- Cross wall inside the welded steel chassis of an outdoor delivery robot; it parts the battery bay from the supply bay behind it.
- Datum: the floor's upper face, at the robot's middle.
- It fills the section between floor and top, 99 apart, and between side walls 436 apart. Above it the top is open for 168 to each side of the middle.
- A box beam, 40 wide and 60 high, stands on the floor and ends on its rear face, in the middle. A kerb blow on the rear wheels presses that end down with about 5.9 kN.
- In front, 10 mm away, lies a battery 270 wide that reaches 79 high.
- 13 leads of 2.5 to 6 mm must pass beside the battery, in four bundles, through bushings for 25 mm holes.
- Water that gets in behind must reach a drain in front.
- 30 a year.

This wall has to carry the beam's end, let leads through and let water out. I cut it flat from 2 mm S235 by laser and weld it in; it needs no bend, because floor and sides stiffen it, and so does the top beside its opening.

Taken alone as a beam 99 high across 436, it sees 5,900 x 436/4 on 3,267 mm³ = 197 MPa, under the steel's 235. Welded to the floor, which acts as a lower flange, it sees less.

The four 25 mm holes lie 155 and 190 from the middle, outside the battery's 135 and where the bending is small. Their centres are 72 above the floor, well above any water. Two notches, 16 wide and 6 high, at the foot 190 from the middle let the rear bay drain forward. Powder coating follows with the whole chassis.

CAD program (build123d, mm):

```python
"""Bulkhead. x runs to the robot's left and y up from the ground, so that the floor's upper face is y = 124; z runs forward from the wall's rear face."""

from build123d import *

SIDES = (1, -1)  # left, right
BUSHING_D = 25  # cable bushings
STEEL = 2
BULKHEAD_T = 2
WALL_Z = 124
WALL_TOP = 223
WIDE = 220
LIMBER_X = 190
LIMBER = (16, 6)
WAY_X = (-190, -155, 155, 190)
WAY_Z = 196
BULKHEAD_WAYS = [(x, WAY_Z) for x in WAY_X]
CUT = Mode.SUBTRACT


def between(x0, x1, y0, y1, r=0):
    """A rectangle by its edges, with corner radius r."""
    face = Face(Wire.make_polygon([(x0, y0), (x1, y0), (x1, y1), (x0, y1)]))
    return face.fillet_2d(r, face.vertices()) if r else face


with BuildPart() as wall:
    with BuildSketch():
        add(between(STEEL - WIDE, WIDE - STEEL, WALL_Z, WALL_TOP))
        with Locations(BULKHEAD_WAYS):
            Circle(BUSHING_D / 2, mode=CUT)
        with Locations([(s * LIMBER_X, WALL_Z) for s in SIDES]):
            RectangleRounded(LIMBER[0], 2 * LIMBER[1], 3, mode=CUT)
    extrude(amount=BULKHEAD_T)

result = wall.part
```
